- Job: four knife drums sit side by side on one shaft in a cutting machine. One of these at each end stops them from sliding along it.
- Shaft: 90 mm, with a key 25 mm wide that stands 5 mm proud and runs on beyond the drums.
- The drum at one end offers a flat boss, 152 mm across. The one at the other end offers the floor of a recess, 153 mm across and 6 mm deep. The same part must suit both.
- Room along the shaft from the drum's face: 72 mm.
- Load: the drums weigh 66 kg, so 650 N when the shaft is hoisted upright.
- It must come off for drum changes without marking the drums.
- Needed: 80 a year.

The recess sets the size: at 125 mm across, the ring goes into the 153 mm recess with 14 mm to spare all round, and it still bears on the boss at the other end. It is 26 mm wide, well inside the 72 mm.

The key runs on under the collar, so the 90.06 mm bore needs a keyway, 25.06 mm wide, though it transmits no torque. One M8 set screw, a quarter turn from the keyway, bears on the round of the shaft and holds the ring in place. The wall there is 17.5 mm, so a 12 mm screw ends below the rim and nothing sticks out of a spinning part.

S355 takes the thread and the clamping well. The ring is turned from bar, the keyway broached and the screw hole tapped. Its edges are chamfered so that they don't score the aluminium drums.

The part in CadQuery (millimetres):

```python
"""Drum collar."""

import cadquery as cq

KEYS = {20: (6, 6, 3.5, 2.8), 25: (8, 7, 4, 3.3), 32: (10, 8, 5, 3.3), 35: (10, 8, 5, 3.3), 70: (20, 12, 7.5, 4.9), 90: (25, 14, 9, 5.4)}  # DIN 6885: width, height, depth in shaft and hub
TOOL_SHAFT = 90
COLLAR_D = 125
COLLAR_W = 26


def turned(*profile):
    """Revolves (diameter, z) corners about Z."""
    return (
        cq.Workplane("XZ")
        .polyline([(d / 2, z) for d, z in profile])
        .close()
        .revolve(360, (0, 0, 0), (0, 1, 0))
    )


def keyway(d, length):
    w, _, _, depth = KEYS[d]
    return cq.Workplane("XY").box(d / 2 + depth, w + 2 * 0.03, length, centered=(False, True, True))


half, bore = COLLAR_W / 2, TOOL_SHAFT + 0.06
collar = turned((bore + 1, -half), (COLLAR_D - 2, -half), (COLLAR_D, 1 - half), (COLLAR_D, half - 1), (COLLAR_D - 2, half), (bore + 1, half), (bore, half - 0.5), (bore, 0.5 - half))
collar = collar.cut(keyway(TOOL_SHAFT, COLLAR_W))
collar = collar.cut(cq.Workplane("XZ").circle(8 / 2).extrude(-COLLAR_D))

result = collar
```
